- Job: turns a space probe's camera platform, and hangs it from the upper of two bearings during launch.
- Datum: z = 0 on the upper face of that bearing. Its inner ring is 40 mm in bore and 44.4 mm outside; the outer ring starts at 44.5 mm.
- Hollow shaft: 39.99 mm outside, 26 mm bore, ending at z = 23, with a 4 mm cross hole through one wall at z = 8.5.
- Driving pinion: 20 teeth, module 1, 20°, 70 mm from the axis, at z = 15 to 23. A sensor gear with 40 teeth runs 80 mm away on the other side.
- Four screw heads stand 4 mm high round the bearing, from 73 mm diameter outward. The ceiling is at z = 32.
- Loads: 9 N m peak; at launch 530 N from the platform, plus 250 N preload.
- Vacuum, no oil. Four a year.

The 70 mm centre distance and the 20-tooth pinion call for 120 teeth. At 9 N m each tooth carries 9/0.06 = 150 N; over the 8 mm face that is about 43 MPa at the root, low for 7075-T6. The blank is turned and hobbed. Whether its bare teeth last without oil is to be tested.

The launch load goes through a shoulder 44 mm across, which touches only the bearing's inner ring. With its lead-in chamfer it has about 200 mm² of contact, so 780 N gives 4 MPa. The shoulder is 1.5 mm high, which keeps the 56 mm hub off the outer ring. That hub passes inside the screw heads, and the toothed rim starts 15 mm up, well above them.

A 4 mm hole through one hub wall is reamed to match the shaft's, for a pin that carries both torque and weight.

CAD program (build123d, mm):

```python
"""Scan gear."""

import functools
import math
from build123d import *

LEAD = 0.5  # lead-in chamfer
BUS_H = 457
H_Z = (31, 53)
CUP_FLANGE = (96, 4)
SCAN_BEARING = (40, 52, 7)  # thin section 61808
GEAR_SHOULDER = (44, 1.5)
GEAR_MODULE = 1
GEAR_TEETH = 120
BACKLASH = 0.1
GEAR_Z = 476
GEAR_W = 8
GEAR_HUB = 56
GEAR_PIN_Z = 469.5
ADD = Mode.ADD
CUT = Mode.SUBTRACT
PLANES = {"X": Plane.YZ, "Y": Plane.XZ, "Z": Plane.XY}
piece = functools.cache


def polar(r, degrees):
    return r * math.cos(math.radians(degrees)), r * math.sin(math.radians(degrees))


def discs(d, at=((0, 0),)):
    with BuildSketch() as shape:
        with Locations(*at):
            Circle(d / 2)
    return shape.sketch


def push(sketch, span, axis="Z", mode=ADD):
    """Extrudes a sketch over a span of an axis. Its coordinates are (y, z) for X, (x, z) for Y and (x, y) for Z."""
    low, high = sorted(-v if axis == "Y" else v for v in span)
    base = PLANES[axis].offset(low)
    extrude([base * face for face in sketch.faces()], high - low, dir=base.z_dir, mode=mode)


def rod(d, span, at=((0, 0),), axis="Z", mode=ADD):
    push(discs(d, at), span, axis, mode)


def bore(d, span, at=((0, 0),), axis="Z"):
    rod(d, span, at, axis, CUT)


def turned(profile, mode=ADD):
    """Revolves points (diameter, z) about z. A third number is the radius of the arc that leads to that point."""
    points = [(p[0] / 2, p[1]) for p in profile]
    with BuildSketch(Plane.XZ) as section:
        with BuildLine():
            for a, b, row in zip([points[-1], *points], points, profile):
                RadiusArc(a, b, row[2]) if len(row) > 2 else Line(a, b)
        make_face()
    revolve(section.sketch, Axis.Z, mode=mode)


CUP_Z = (H_Z[0] - CUP_FLANGE[1], BUS_H + CUP_FLANGE[1])


def gear_plan(teeth):
    """Involute teeth of 20 degrees, one of them on +x."""
    pitch_r = GEAR_MODULE * teeth / 2
    base, root, tip = pitch_r * math.cos(math.radians(20)), pitch_r - 1.25 * GEAR_MODULE, pitch_r + GEAR_MODULE
    involute = lambda r: math.tan(a := math.acos(min(base / r, 1))) - a
    half = lambda r: math.degrees((math.pi * GEAR_MODULE / 2 - BACKLASH) / (2 * pitch_r) + involute(pitch_r) - involute(r))
    low = max(base, root)
    with BuildLine() as tooth:
        for s in (1, -1):
            ThreePointArc(*(polar(r, s * half(r)) for r in (low, (low + tip) / 2, tip)))
            if low > root:
                Line(polar(root, s * half(low)), polar(low, s * half(low)))
        Line(polar(tip, -half(tip)), polar(tip, half(tip)))
        Line(polar(root, half(low)), polar(root, 360 / teeth - half(low)))
    return Face(Wire([edge.rotate(Axis.Z, 360 * k / teeth) for k in range(teeth) for edge in tooth.edges()]))


@piece
def make_scan_gear():
    """Its shoulder lies on the upper bearing's inner ring, and carries the platform at launch. Here z = 0 is the underside of the toothed rim, 15 above the bearing's upper face."""
    low, seat, (shoulder, step) = CUP_Z[1] - GEAR_Z, SCAN_BEARING[0], GEAR_SHOULDER
    with BuildPart() as part:
        turned([(seat + 2 * LEAD, low), (shoulder, low), (shoulder, low + step), (GEAR_HUB, low + step), (GEAR_HUB, 0), (seat, 0), (seat, low + LEAD)])
        bore(4, (0, GEAR_HUB), [(0, GEAR_PIN_Z - GEAR_Z)], "Y")
        push(gear_plan(GEAR_TEETH), (0, GEAR_W))
        bore(seat, (0, GEAR_W))
    return part.part


result = make_scan_gear()
```
